Three jaws slide in open slots in the top of an air gripper's 76 mm round body. This part covers the slots and keeps the jaws from lifting or tipping. Radii are from the gripper's axis, angles from the first jaw.

- The jaws are 19.92 mm wide, lie at 0°, 120° and 240°, and rub on the underside.
- Finger feet 12 mm wide stand on the jaws and pass up through this part. The innermost finger screw, an M4, closes to radius 20.2 mm.
- A greased slot in each jaw's top reaches out to radius 15.53 mm when open, and must stay covered.
- The body has six M6 threads for it, on a 59 mm circle from 30°. Screw heads must not stand proud.
- At 60°, 180° and 300°, leave a way for 8.5 mm screw heads at radius 33.5 mm and M5 screws at radius 23.2 mm.
- Upward push from the drive: 1,399 N, at worst all from one jaw. Tall fingers add a tipping load.
- Quantity: 600 a year.

The underside is a bearing face under load, so the plate is 42CrMo4, hardened and ground on both faces. Everything but the countersinks and the edge chamfer goes straight through, which suits laser cutting from sheet before the holes are finished.

Each window is 12.2 mm wide, to pass a 12 mm finger foot. That leaves (19.92 − 12.2)/2 = 3.9 mm of plate over each side of the jaw. The windows start at radius 15.6 mm, just outside the greased slot's furthest point, and run out through the rim.

The thickness is 5 mm. The 14.6 mm countersinks go 4 mm deep and let the M6 heads sit below the top face. Between the windows, 9.8 mm pockets open to the rim clear the 8.5 mm screw heads, and 5.5 mm holes clear the M5 screws.

CAD program (CadQuery, mm):

```python
"""Top plate."""

import cadquery as cq

JAWS = 3
BODY_D = 76
JAW_ANGLE = 60  # first side pocket and M5 screw hole, from the first jaw, which lies toward +x
POCKET_W, POCKET_R = 9.8, 33.8  # side pockets for the 8.5 heads of ISO 4762 M5 screws; radius to the middle of the round end
SCREW_R = 29.5
SCREWS, SCREW_ANGLE = 2 * JAWS, 30
PUSHER_R = 23.2
PLATE_T, PLATE_CHAMFER = 5, 0.7
WINDOW_W, WINDOW_R, WINDOW_CORNER = 12.2, 15.6, 0.5
PUSHER_HOLE = 5.5
SCREW_HOLE, SINK_D = 6.6, 14.6

r = BODY_D / 2
windows = (
    cq.Sketch()
    .parray(WINDOW_R + r / 2, 0, 360, JAWS)
    .rect(r, WINDOW_W)
    .reset()
    .vertices()
    .fillet(WINDOW_CORNER)
)
plate = (
    cq.Workplane("XY")
    .circle(r)
    .extrude(PLATE_T)
    .faces(">Z")
    .chamfer(PLATE_CHAMFER)
    .faces(">Z")
    .workplane(origin=(0, 0, PLATE_T))
    .placeSketch(windows)
    .cutThruAll()
    .polarArray(POCKET_R + POCKET_W / 2, JAW_ANGLE, 360, JAWS)
    .slot2D(2 * POCKET_W, POCKET_W)
    .cutThruAll()
    .polarArray(PUSHER_R, JAW_ANGLE, 360, JAWS)
    .circle(PUSHER_HOLE / 2)
    .cutThruAll()
    .polarArray(SCREW_R, SCREW_ANGLE, 360, SCREWS)
    .cskHole(SCREW_HOLE, SINK_D, 90)
)

result = plate
```
